- Covers and backs up the welded seam of a vent filter, marks the vent at a glance, and gives fingers a hold.
- Datum: the membrane's seat, z = 0.
- Lower disc, polypropylene: 27.6 mm in diameter, from z = -1.8 to 1.1.
- Upper disc, polypropylene: 25.8 mm in diameter, ending at z = 1.8. The seam opens at its edge, at z = 1.1.
- A 6 mm stem below and a 6.5 mm hub above, on the axis, must stay free.
- The chambers inside are 22 mm across, behind 1.1 mm of plastic; they mustn't be harmed.
- Fingers hold it against 0.1 N m while a syringe is screwed on.
- Yearly need: 20,000. Wiped with ethanol and gamma sterilised.

A loose ring would need its own fastening, so the rim is injection moulded straight over the welded halves. Using the same medical polypropylene lets the melt bond to them; red sets the vent apart.

The rim is 30 mm across and 5.2 mm high. That puts 1.2 mm round the lower disc and 0.8 mm over each face. Lips reach in to 23.6 mm, so they hook 2 mm over the lower disc and 1.1 mm over the upper one. The halves are thus held together by shape as well as by the weld.

The lips end outside the 22 mm chambers. The mould's steel can shut on solid edge there, and hot melt doesn't lie over the thin plates. The melt fills the step at the seam but is kept from the membrane by the weld.

The outside tapers by 1° each way from the middle, so both mould halves release it. At a 15 mm radius, 0.1 N m takes about 7 N from the fingers.

CAD program (CadQuery, mm):

```python
"""Filter rim. Moulded round the welded halves: it covers their seam and never reaches the membrane."""

import cadquery as cq

DISC_D = 27.6
DISC_T = 1.8
SEAT_D, SEAT_H, SHEAR = 25.4, 1.1, 0.4  # the seat's wall centres the top, which is so much larger and is welded down it onto the membrane
RIM_D, RIM_H, RIM_LIP_D = 30, 5.2, 23.6

lip, disc, top = RIM_LIP_D / 2, DISC_D / 2, (SEAT_D + SHEAR) / 2

halves = (
    cq.Workplane("XZ")
    .polyline([
        (0, -RIM_H), (lip, -RIM_H), (lip, -DISC_T), (disc, -DISC_T), (disc, SEAT_H), (top, SEAT_H),
        (top, DISC_T), (lip, DISC_T), (lip, RIM_H), (0, RIM_H),
    ])
    .close()
    .revolve(360, (0, 0), (0, 1))
)

rim = (
    cq.Workplane("XY")
    .circle(RIM_D / 2)
    .extrude(RIM_H / 2, both=True, taper=1)
    .cut(halves)
)

result = rim
```
